Two lithium polymer pouch cells lie flat on each other in a closed battery case, with 1 mm between them. Each measures 30 by 66 by 9 mm, has long edges rounded to 1.5 mm and tabs at one end, and swells a little with age; a pad has to fill the gap, keep the cells from rubbing when the aircraft lands hard, and give way as they grow. It sees 0 to 40 °C outside the case and more inside while flying, and 100,000 are needed a year.

The pad must be soft, because a hard spacer would press on the pouches as they swell. Foam 1 mm thick fills the gap and yields. As a flat shape it is die cut from sheet, and tape on both faces holds the cells together.

It measures 26 × 60 mm. At the sides it stops 2 mm short of the cells' edges, so it lies only on their flat faces and not on the 1.5 mm roundings. At the ends it leaves 3 mm free, which keeps it off the tabs and the ends of the pouches. It still covers 26 × 60 / (30 × 66) = 79% of the face, so the load of a hard landing is spread wide. The corners have a 1 mm radius.

The part in OpenSCAD (millimetres):

```openscad
// Cell pad.

$fn = 96;

CELL_W = 30;
CELL_L = 66;
PAD_T = 1;
PAD_R = 1;

// A rectangle between two corners, its own corners rounded.
module oblong(x0, x1, y0, y1, r) {
    translate([x0 + r, y0 + r])
        offset(r = r)
            square([x1 - x0 - 2 * r, y1 - y0 - 2 * r]);
}

linear_extrude(height = PAD_T)
    oblong(-CELL_W / 2 + 2, CELL_W / 2 - 2, 3, CELL_L - 3, PAD_R);
```
